- End plate of a robot's drive wheel: it clamps the hub onto the gearbox's shaft and is the wheel's visible face.
- Datum: the hub's flat outer face, on the wheel's axis.
- Hub: 12 mm bore with a keyway.
- Shaft: ends 6 mm below the face, with an M5 thread 12 mm deep in its end.
- Tyre: its side wall leaves an opening of 54.8 mm around the cap and stands 3 mm proud.
- The body's widest edge lies 5 mm beyond the hub's face. Nothing may stick out past it, screw head included.
- Clamping force about 3 kN.
- Dusty indoor floors, scuffs from passing goods.
- Yearly need: 4,000.

With the shaft ending 6 mm short, a disc across the bore pulls on the hub and never bottoms on the shaft. It is 54 mm across, 0.4 mm clear of the tyre all round, and 4.5 mm thick at the middle, inside the body's widest edge.

A countersunk screw stays flush there, so the cap is sunk to 11.2 mm for an M5 head. An M5 x 20 then reaches 20 - 4.5 - 6 = 9.5 mm into the shaft's thread. The 3 kN tries to punch the middle through the hub's bore: over π × 12 × 4.5 = 170 mm² that is 18 MPa, little for 6061 aluminium.

It is a round piece with no thread or fit, so I turn it from bar and leave the aluminium bare. The rim is bevelled by 3 x 1.2 mm. In the middle stands a low boss of 23 mm, 0.5 mm high.

The model, in CadQuery:

```python
"""Hub cap."""

import cadquery as cq

CLEAR = {3: 3.4, 3.5: 3.9, 4: 4.5, 5: 5.5, 6: 6.6}  # clearance holes, ISO 273 medium
CAP_D = 54
CAP_T = 4.5
CAP_BEVEL = (3, 1.2)
SINK_D = 11.2
CAP_BOSS_D, CAP_BOSS_H = 23, 0.5


def turned(profile):
    """A solid of revolution from (radius, z) corners."""
    return cq.Workplane("XZ").polyline(profile).close().revolve(360, (0, 0, 0), (0, 1, 0))


r, bore, boss, face = CAP_D / 2, CLEAR[5] / 2, CAP_BOSS_D / 2, CAP_T - CAP_BOSS_H

result = turned([
    (bore, 0),
    (r, 0),
    (r, face - CAP_BEVEL[1]),
    (r - CAP_BEVEL[0], face),
    (boss + CAP_BOSS_H, face),
    (boss, CAP_T),
    (SINK_D / 2, CAP_T),
    (bore, CAP_T - SINK_D / 2 + bore),
])
```
